We need the bottom tray of a bench centrifuge. It closes the case and carries the ballast and circuit board. Take the rotor axis at bench level as datum, y to the rear, in mm.

The housing's rim ends at z 10.5, 0.5 above the tray's edge, and has a 2.2 wall, rear radius 70 and front reach 105. Behind it is a hinge block 41.8 wide, ending at y 75. The housing's screw bosses end at z 45, at (±42, 28) and (±24, −52), and take 2.9 × 9.5 screws with 5.5 heads.

Two steel plates, 546 g together and 9.5 high, lie at z 4.8. They are screwed at (±40, −16) through 6.6 holes, with the same screws and 11 × 0.8 washers, and have 13 holes at (±24, −52). The board sits at z 12, screwed at (−30.5, 14.5), (26.5, 14.5) and (−2, 47.5).

Twelve adhesive feet, 8 across and 2.2 high, stand on the bench. Stray drops must drain. Quantity: 10,000 a year.

The short case screws decide the shape. The housing's bosses end at z 45, so four hollow pillars rise from the floor to meet them. Each is 9.6 mm across at the top. A 6.4 mm well from below passes the 5.5 mm screw head up to a seat 2 mm under the pillar's end.

The tray is injection moulded in ABS with a 2.2 mm floor. A lip inside the housing's rim lines the two up, and a tongue closes the hinge block from below, all but the 0.5 mm gap.

Low ribs carry the steel plates 1 mm above the floor. The plates' two screw posts end 0.3 mm below the top of the stack, so the screws' washers clamp steel and not the posts. The 5.5 mm heads alone would slip through the 6.6 mm holes.

Two 4 mm holes drain the floor. The feet sit in recesses 0.6 mm deep, which locate them and leave the tray 1.6 mm above the bench.

The model, in build123d:

```python
"""Base."""

from functools import cache
from math import cos, pi, radians, sin, tan
from build123d import *

WALL = 2.2
DRAFT = 0.6
UP = (Align.CENTER, Align.CENTER, Align.MIN)
SOLE = 1.6
SEAM = 10
FULL_REAR = 0.15
BASE_ROWS = [(SOLE, 65, 100, 0.03), (2.2, 67, 102, 0.03), (4, 68.8, 103.8, 0.03), (7, 69.7, 104.7, 0.03), (SEAM, 70, 105, 0.03)]
BLOCK_W = 41
BLOCK_Y = 75
BOSS_D = 6
PILOT = 2.4
PILLAR_TOP = 45
CASE_SCREWS = [(-42, 28), (42, 28), (-24, -52), (24, -52)]
BALLAST_Z, BALLAST_T, PLATES, BALLAST_SCREWS = 4.8, 4.76, 2, [(-40, -16), (40, -16)]
BALLAST_TOP = BALLAST_Z + PLATES * BALLAST_T
DRAINS = [(0, -76), (0, 22)]
BOARD_Z = 12
BOARD_SCREWS = [(-30.5, 14.5), (26.5, 14.5), (-2, 47.5)]
FOOT_D, FOOT_H, FOOT_ROW = 8, 2.2, (58, 92, 0.03)


def egg_points(radius, nose, pointed, count, start=0.0):
    turns = [(sin(t), cos(t)) for t in (2 * pi * (k + start) / count for k in range(count))]
    return [(radius * s * (1 + (FULL_REAR * (c > 0) - pointed) * c * c), c * (radius if c > 0 else nose)) for s, c in turns]


def egg(rows):
    """A smooth solid through egg sections."""
    return Solid.make_loft([Wire([Edge.make_spline([Vector(x, y, z) for x, y in egg_points(*size, 16)], periodic=True, parameters=list(range(17)))])
                            for z, *size in rows])


def post(x, y, z, d, height, draft=DRAFT):
    """A drafted round with the diameter d at its free end z; it widens over height, upward or downward."""
    flip = Location((x, y, z), (180 * (height < 0), 0, 0))
    return Solid.make_cone(d / 2, d / 2 + abs(height) * tan(radians(draft)), abs(height), Plane(flip))


def pilots(spots, mouth, bottom):
    return [post(x, y, mouth, PILOT, bottom - mouth, -DRAFT) for x, y in spots]


@cache
def make_base():
    floor, peg = SOLE + WALL, BALLAST_TOP - 0.3
    with BuildPart() as tongue:  # closes the hinge block from below
        with BuildSketch(Plane.XY.offset(SEAM)):
            with Locations((0, BLOCK_Y)):
                RectangleRounded(BLOCK_W + 0.8, 24, 1, align=(Align.CENTER, Align.MAX))
        extrude(amount=SOLE + 1 - SEAM, taper=3)
        fillet(tongue.faces().sort_by(Axis.Z)[0].edges(), 0.5)
    with BuildPart() as base:
        add(egg([(SEAM - 1, 67.6, 102.5, 0.03), (SEAM + 2, 67.3, 101.9, 0.03)]))  # lip inside the housing's rim
        with Locations((0, BLOCK_Y, SEAM)):
            Box(BLOCK_W, 30, 3, align=UP, mode=Mode.SUBTRACT)
        add([egg(BASE_ROWS), tongue.part])
        add(egg([(floor, 63.6, 98.4, 0.03), (5.5, 65.6, 100.2, 0.03), (8.5, 66.1, 100.7, 0.03), (SEAM + 3, 66.2, 100.8, 0.03)]), mode=Mode.SUBTRACT)
        with BuildSketch(Plane.XY.offset(floor + 1)):
            with Locations((0, BLOCK_Y - 2.6)):
                Rectangle(BLOCK_W - 4.4, 16, align=(Align.CENTER, Align.MAX))
        extrude(amount=SEAM, taper=-2, mode=Mode.SUBTRACT)
        add([post(x, y, PILLAR_TOP, 9.6, SOLE + 1 - PILLAR_TOP, 0.8) for x, y in CASE_SCREWS])
        add([post(x, y, BOARD_Z, BOSS_D, SOLE + 1 - BOARD_Z) for x, y in BOARD_SCREWS])
        add([post(x, y, peg, BOSS_D, SOLE + 1 - peg) for x, y in BALLAST_SCREWS])
        with BuildSketch(Plane.XY.offset(BALLAST_Z)):  # ribs under the ballast
            with Locations((0, BALLAST_SCREWS[0][1])):
                Rectangle(110, 1.2)
            with Locations((0, -31)), GridLocations(26, 0, 2, 1):
                Rectangle(1.2, 66)
            with Locations(*BALLAST_SCREWS):
                Rectangle(1.2, 32)
        extrude(amount=SOLE + 1 - BALLAST_Z, taper=-1)
        add([post(x, y, PILLAR_TOP - 2, 6.4, SOLE - PILLAR_TOP, 0.8) for x, y in CASE_SCREWS], mode=Mode.SUBTRACT)
        with Locations(*[(x, y, PILLAR_TOP) for x, y in CASE_SCREWS]):
            Hole(1.8, 3)
        add(pilots(BOARD_SCREWS, BOARD_Z, floor - 0.9) + pilots(BALLAST_SCREWS, peg, floor - 0.9), mode=Mode.SUBTRACT)
        with Locations(*[(x, y, floor) for x, y in DRAINS]):
            Hole(2, WALL + 1)
        with Locations(*egg_points(*FOOT_ROW, 12, 0.5)):
            Cylinder(FOOT_D / 2 + 0.3, FOOT_H, align=UP, mode=Mode.SUBTRACT)
    return base.part


result = make_base()
```
